Users fill a floor robot's 300 ml water tank through a hole in its lid, so I need a stopper they can open with a fingernail, thousands of times.

Datum: the floor of a round recess in the lid, 24.4 mm across and 2.6 mm deep. In its middle is the filling hole, 14 mm across, through 1.8 mm of hard plastic. The dust bin sits flat on the lid, so nothing may stand above the recess. Below the lid there is room for 15 mm.

The water drips out slowly underneath over an hour and a half, and air has to follow it or the flow stops. The tank is carried about level, with tap water and a little floor cleaner in it. It must not splash out when the robot bumps into things. Quantity: 60,000 a year.

A stopper that snaps into a plain hole has to be soft and stay so in water and cleaner, which suits compression-moulded silicone.

Its neck is 14.6 mm thick, so it fills the 14 mm hole with 0.3 mm of squeeze all round. Below the lid a bead of 15.6 mm snaps out and holds it against bumps. The end tapers to 13 mm to find the hole. From below, the plug is hollow, 10 mm wide, which lets the bead fold inward as it goes through.

The flange is 19 mm across and 2 mm thick, so its top stays 0.6 mm below the lid's surface, clear of the bin. A tab reaches 2 mm past the flange, 0.8 mm above the recess's floor, and a fingernail gets under it from the side.

A 1.3 mm hole through the middle lets air in as the water leaves. It is small enough to stop splashes, but the plug will weep if the full tank is laid upside down.

The part in OpenSCAD (millimetres):

```openscad
// Tank plug.

$fn = 96;

plug_profile = [
    [0, 2], [9.5, 2], [9.5, 0], [7.3, 0], [7.3, -1.85], [7.8, -2.3],
    [7.8, -2.7], [6.5, -4], [5, -4], [5.2, 0], [0, 0]
];
tab_size = 5;
tab_radius = 1;
tab_x = 9;
vent_d = 1.3;

module centred(length, width, r = 0, at = [0, 0]) {
    translate(at)
        offset(r = r)
            square([length - 2 * r, width - 2 * r], center = true);
}

module prism(z0, z1) {
    translate([0, 0, z0])
        linear_extrude(height = z1 - z0)
            children();
}

module rod(d, z0, z1) {
    translate([0, 0, z0])
        cylinder(d = d, h = z1 - z0);
}

module plug() {
    difference() {
        union() {
            rotate_extrude()
                polygon(plug_profile);
            prism(0.8, 2)
                centred(tab_size, tab_size, tab_radius, [tab_x, 0]);
        }
        rod(vent_d, -1, 3);  // lets air in as the water drips out
    }
}

plug();
```
